In the bag, a drone's front camera needs a cover that goes on and comes off by hand, without tools or loose parts. The camera sits between two metal cheeks whose inner faces are 11.5 mm either side of the centre line and whose outer faces are at 17 mm. With y = 0 at the frame's centre, the nose at -y and z = 0 at the ground, the cheeks' front edges run through (-60, 43), (-76.8, 36.8), (-85.3, 20), (-83.5, 13) and (-78.3, 7). The lens is 14 mm across and ends 10.5 mm ahead of a pivot at (-68, 27.5), about which it tilts up to 45 degrees. The camera's cradle, 22.6 mm wide, turns with it, and its lower front corner comes out to (-79.7, 19.3) at full tilt. The frame's bottom plate lies between the cheeks from z = 7 to z = 10 and ends at y = -76. The cover must clear the lens, the cradle and the plate at any tilt and stay on when the bag is shaken. Yearly need: 3,000.

A soft cover can hold itself by being slightly too wide, so this one is injection moulded in TPU and needs no catch. Four pips, two a side near the top and bottom of the cheeks, reach 11.85 mm from the centre line. Each is squeezed 0.35 mm between the cheeks. The grip is to be tried by hand and in a bag.

The lens's rim sweeps a radius of √(10.5² + 7²) = 12.6 mm about the pivot. The hollow stays outside that, so the cap clears the camera at any tilt. The rim has 0.9 mm of room under the roof; a roof 0.8 mm lower would leave it only 0.2 mm. The roof runs unbroken to its back edge at y = -69, and the rim comes no further back than y = -70.5 at full tilt, so the lens is covered at every tilt. A notch through the roof, 6.8 mm wide at y = -76 and 12.4 mm at the back edge, would lie over the lens beyond about 17 degrees, and at 45 degrees it would leave about two fifths of the lens's face bare to whatever else is in the bag. The unbroken roof also backs the upper pips more stiffly than a notched one would, so the trial of the grip must show that the cap goes on and comes off easily. Two ears reach out to 14.8 mm and lie on the cheeks' upper front edges, which stops the cap from being pushed in against the lens. A scoop at the bottom gives a finger its hold. The hollow is open to the back, so the cap draws off its core in one direction.

The model, in CadQuery:

```python
"""Lens cap. Four pips wedge between the nose pieces, and its ears lie on their brows."""

import math
import cadquery as cq

FOOT_H = 10
ARM_T = 6
PLATE_T = 3
DECK_T = 2
POST_H = 22
Z_ARM = FOOT_H
Z_BOTTOM = Z_ARM - PLATE_T
Z_MIDDLE = Z_ARM + ARM_T
Z_FLOOR = Z_MIDDLE + PLATE_T
Z_TOP = Z_FLOOR + POST_H
Z_DECK = Z_TOP + DECK_T
NOSE_X = 11.5
NOSE_RAIL = [(-60, Z_DECK), (-76.8, 36.8), (-85.3, 20), (-83.5, 13), (-78.3, Z_BOTTOM)]
CAP = [(10, -69, 44), (11.6, -68, 42.1), (10.6, -79, 39), (5.6, -89.2, 21.6), (11.3, -82.5, 33), (11.2, -86.6, 18), (5, -87.6, 16.5), (11.3, -80.3, 8.3), (11.6, -74, 7.7)]
CAP_EAR = [(10.6, -79, 38.2), (14.8, -77.6, 38), (14.8, -79.3, 34.6), (11.3, -82.5, 33), (14.5, -75, 38.6), (10.6, -72.5, 40.6), (10.6, -77, 33), (14.8, -77, 34)]
CAP_ROOM = [(9.3, -78, 37.6), (5, -86.8, 22.3), (9.8, -81, 32), (9.8, -84, 20), (9.8, -78.7, 10.3), (9.9, -69, 42.1), (10.2, -60, 42.4), (10.2, -60, 9.3)]  # its roof clears the tilting lens by 0.9
CAP_BACK = [(-69, 47), (-69, 40.5), (-76.3, 33), (-81.7, 19.3), (-76.5, 12), (-76.5, 2), (-50, 2), (-50, 47)]
CAP_PIPS, PIP_GRIP = [(-73.8, 37.3), (-77.7, 10.5)], 0.35
CAP_SCOOP = [(4.3, -85.2, 17.2), (6, -80.5, 10), (4.8, -92, 17.5), (7, -92, 9)]


def both_sides(half):
    """A half outline and its mirror image in x."""
    return [*half, *[(-x, *rest) for x, *rest in reversed(half)]]


def square(pitch):
    return [(i * pitch / 2, j * pitch / 2) for i in (-1, 1) for j in (-1, 1)]


def polygon_face(corners, normal):
    """A flat convex face, its corners taken in order around their middle."""
    middle = sum(corners, cq.Vector(0, 0, 0)) * (1 / len(corners))
    u = (corners[0] - middle).normalized()
    v = normal.cross(u)
    ordered = sorted(corners, key=lambda p: math.atan2((p - middle).dot(v), (p - middle).dot(u)))
    return cq.Face.makeFromWires(cq.Wire.makePolygon(ordered, close=True))


def convex_hull(points):
    """The convex solid that spans the points."""
    points = [cq.Vector(*p) for p in points]
    count = len(points)
    sides = {}
    for i in range(count):
        for j in range(i + 1, count):
            for k in range(j + 1, count):
                normal = (points[j] - points[i]).cross(points[k] - points[i])
                if normal.Length < 1e-9:
                    continue
                normal = normal.normalized()
                heights = [(p - points[i]).dot(normal) for p in points]
                # a plane with every point on one side of it holds a face
                if min(heights) > -1e-6 or max(heights) < 1e-6:
                    sides[tuple(n for n, h in enumerate(heights) if abs(h) < 1e-6)] = normal
    faces = [polygon_face([points[n] for n in corners], normal) for corners, normal in sides.items()]
    return cq.Workplane(obj=cq.Solid.makeSolid(cq.Shell.makeShell(faces)))


def across(points, x0, x1):
    """An outline in (y, z) drawn out from x0 to x1."""
    return cq.Workplane("YZ", origin=(x0, 0, 0)).polyline(points).close().extrude(x1 - x0)


def cap_hollow():
    """All that is open to the back of the lens cap."""
    rail = [(-50, Z_DECK), *NOSE_RAIL, (-50, Z_BOTTOM)]
    return (
        convex_hull(both_sides(CAP_ROOM))
        .union(across(CAP_BACK, -CAP[1][0] - 0.1, CAP[1][0] + 0.1))
        .union(across(rail, NOSE_X + 0.1, 20))
        .union(across(rail, -20, -NOSE_X - 0.1))
    )


piece = convex_hull(both_sides(CAP))
for side in (1, -1):
    piece = piece.union(convex_hull([(side * x, y, z) for x, y, z in CAP_EAR]))
piece = piece.cut(cap_hollow()).cut(convex_hull(both_sides(CAP_SCOOP)))
for side in (1, -1):
    for y, z in CAP_PIPS:
        pip = convex_hull([(side * x, y + i * w, z + j * h) for x, w, h in ((NOSE_X - 0.5, 1, 0.7), (NOSE_X + PIP_GRIP, 0.4, 0.3)) for i, j in square(2)])
        piece = piece.union(pip)

result = piece
```
